I'm after the piece that carries the front bearing of a servo motor's shaft. The motor's aluminium housing has an Ø88 bore that ends at a shoulder, where the bore drops to Ø84. Your piece goes in from the rear with the housing warmed, and must then stay put for good.

Taking that shoulder as zero and measuring backward, the bearing, a 6005 of 25 × 47 × 12 mm, stands from 3 to 15 mm. A wave washer at the motor's other end pushes the shaft, and this bearing with it, forward. The stator's windings begin at 21 mm. In front, a Ø40 coupling turns 3 mm beyond the shoulder. The bearing and the coupling's hub are already on the shaft when it slides in from the rear, so the bearing can't be pressed into your piece, and the hub must pass through it. The motor runs hot at 3,000 rpm. Quantity: 180 a year.

It has to grip the housing cold and hot, so it is aluminium like the housing: both grow alike and the shrink fit keeps its hold. I turn it from 6061, with outside and bearing seat in one chucking so that they run true to each other.

The ring is 15 mm wide and 0.09 mm larger than its bore. Shrinking it in squeezes the seat too, by about 0.4 of that, or 0.036 mm. I therefore bore the seat to 47.056 mm, which leaves 47.02 mm once it is in place. The bearing then slides in with 0.02 mm of play, and retaining compound fills the gap, since an aluminium seat loosens on a steel ring as it warms.

A 3 mm lip with a Ø43 bore stops the bearing's outer ring against the wave washer's push. All edges that lead into a fit are chamfered 0.5 mm.

The part in FreeCAD (millimetres):

```python
"""Front shield. z = 0 is its rear face, 15 mm behind the housing's shoulder; z points forward, so the lip's face at z = 15 meets the shoulder."""

import FreeCAD as App
import Part
from FreeCAD import Vector

SEAT = 0.01
SHRINK = 0.09
SHIELD_CLOSING = 0.4  # the share of the shrink interference by which the bearing seat closes
LEAD_IN = 0.5
FRONT_BEARING = (25, 47, 12)  # 6005-2RS
SHIELD_D = 88
FRONT_SHIELD_T = 15
FRONT_LIP_D = 43
FRONT_SEAT = FRONT_BEARING[1] + 2 * SEAT + SHIELD_CLOSING * SHRINK


def section(*steps):
    """Half the section of a turned piece, from (diameter, height); a third number breaks that corner by a chamfer."""
    points = [Vector(d / 2, 0, z) for d, z, *_ in steps]
    outline = []
    for k, (point, step) in enumerate(zip(points, steps)):
        neighbours = (points[k - 1], points[(k + 1) % len(points)])
        outline += [point + (other - point).normalize() * step[2] for other in neighbours] if len(step) > 2 else [point]
    return Part.Face(Part.makePolygon(outline + outline[:1]))


seat, width = FRONT_SEAT, FRONT_BEARING[2]  # G6 once shrunk in: the bearing slides in on retaining compound, and the wave washer holds it to the lip
shield = section((seat, 0, LEAD_IN), (SHIELD_D + SHRINK, 0, LEAD_IN), (SHIELD_D + SHRINK, FRONT_SHIELD_T, LEAD_IN),
                 (FRONT_LIP_D, FRONT_SHIELD_T, LEAD_IN), (FRONT_LIP_D, width), (seat, width)).revolve(Vector(0, 0, 0), Vector(0, 0, 1), 360)

result = shield
Part.show(result)
```
